A lid carries an electrode, and its current of 0.5 A must reach the base at the hinge. This part is fixed on the base and rubs on the flat inner cheek of the lid's lug.

Datum: the axis of its M4 screw, at the top of the 8 mm pad it sits on. The screw's head is 8 mm across. The cheek is upright, 14.5 mm away, and should be touched 10.5 mm below the pad. The lug turns 107 degrees, rises 10 mm and wanders 0.6 mm toward or away from the screw. Contact must never be lost, yet the force should stay near 2 N, because the lid weighs only 13 N and has to settle freely. The recess round the screw is 13 mm wide. Splashes of salt buffer are likely. A second one presses on the other lug to balance the thrust, so 3,000 are needed a year.

A soft spring with a long travel keeps its force steady while the lug wanders. I use 301 spring strip, 0.25 mm thick and 8 mm wide, blanked and bent.

From an 11 mm eye the leaf runs flat, turns down 67 degrees and ends in a nose on the cheek. About 7.5 mm of the flat beyond the pad and the 11 mm leg both flex, with a lever of 10.6 mm. Together they give about 0.63 mm per newton. The first bend is left open so that the nose is pushed back 1.3 mm in place, which makes 2 N. In place the leaf sits at about 75 degrees. Bent to that angle, its nose would stop 0.08 mm short of the cheek and carry no current, so the first bend is made at 67 degrees. The program draws the leaf free, with its nose 1.3 mm past the cheek and about 0.5 mm higher than it settles. The free tip stands past the cheek too, so the fitter holds the leaf back while lowering it beside the lug. With 0.6 mm of play the force stays between 1 and 3 N.

At 3 N the bending stress is 32 N·mm over 0.083 mm³, about 380 MPa, low for spring-hard strip. The inner bend radius is 1.2 mm, nearly five thicknesses, so the strip doesn't crack. The last 3 mm turn back by 40 degrees, so a rounded bend slides on the lug and not a cut edge.

The part in OpenSCAD (millimetres):

```openscad
// Hinge contact, drawn free, as it is bent. In place the lug pushes it back, from 67 degrees to about 75.

$fn = 96;

LUG_Y = [92, 114];
M4_CLEAR = 4.5;
CONTACT_Y = 77.5;
CONTACT_Z = 63.5;
LEAF_T = 0.25;
LEAF_W = 8;
LEAF_EYE = 11;
LEAF_R = 1.2;
LEAF_BENDS = [67, 40];
LEAF_PUSH = 1.38;  // the free nose stands 1.3 past the cheek; rounding its bend takes the other 0.08
LEAF_NOSE_Z = 53.5;  // sinks by about 0.5 as the lug pushes it back
LEAF_TAIL = 3;
eps = 0.01;

down = LEAF_BENDS[0];
back = LEAF_BENDS[0] + LEAF_BENDS[1];
nose = [LUG_Y[0] - CONTACT_Y - LEAF_T / 2 + LEAF_PUSH, LEAF_NOSE_Z - CONTACT_Z];

// The contact's middle line: eye, first bend, nose, tip.
leaf_corners = [
    [-LEAF_EYE / 2, LEAF_T / 2],
    [nose[0] - (LEAF_T / 2 - nose[1]) / tan(down), LEAF_T / 2],
    nose,
    nose + LEAF_TAIL * [cos(back), -sin(back)]
];

// Unit normal on the outside of the bends, for a line that dips by angle a.
function outward(a) = [sin(a), cos(a)];

// Arc at a corner where the dip goes from a to b, d outside the middle line.
function bend(corner, a, b, d) =
    let (
        r = LEAF_R + LEAF_T / 2,
        centre = corner - r * tan((b - a) / 2) * [cos(a), -sin(a)] - r * outward(a),
        n = ceil((b - a) * $fn / 360)
    )
    [for (i = [0:n]) centre + (r + d) * outward(a + (b - a) * i / n)];

// One face of the leaf, d outside the middle line, from eye to tip.
function face(d) = concat(
    [leaf_corners[0] + [-eps, d]],
    bend(leaf_corners[1], 0, down, d),
    bend(leaf_corners[2], down, back, d),
    [leaf_corners[3] + d * outward(back)]
);

module bent_strip() {
    inner = face(-LEAF_T / 2);
    rotate([90, 0, 0])
        linear_extrude(LEAF_EYE + 1, center = true)
            polygon(concat(
                face(LEAF_T / 2),
                [for (i = [len(inner) - 1:-1:0]) inner[i]]
            ));
}

module outline() {
    difference() {
        union() {
            circle(LEAF_EYE / 2);
            translate([0, -LEAF_W / 2]) square([30, LEAF_W]);
        }
        circle(M4_CLEAR / 2);
    }
}

intersection() {
    bent_strip();
    linear_extrude(60, center = true) outline();
}
```
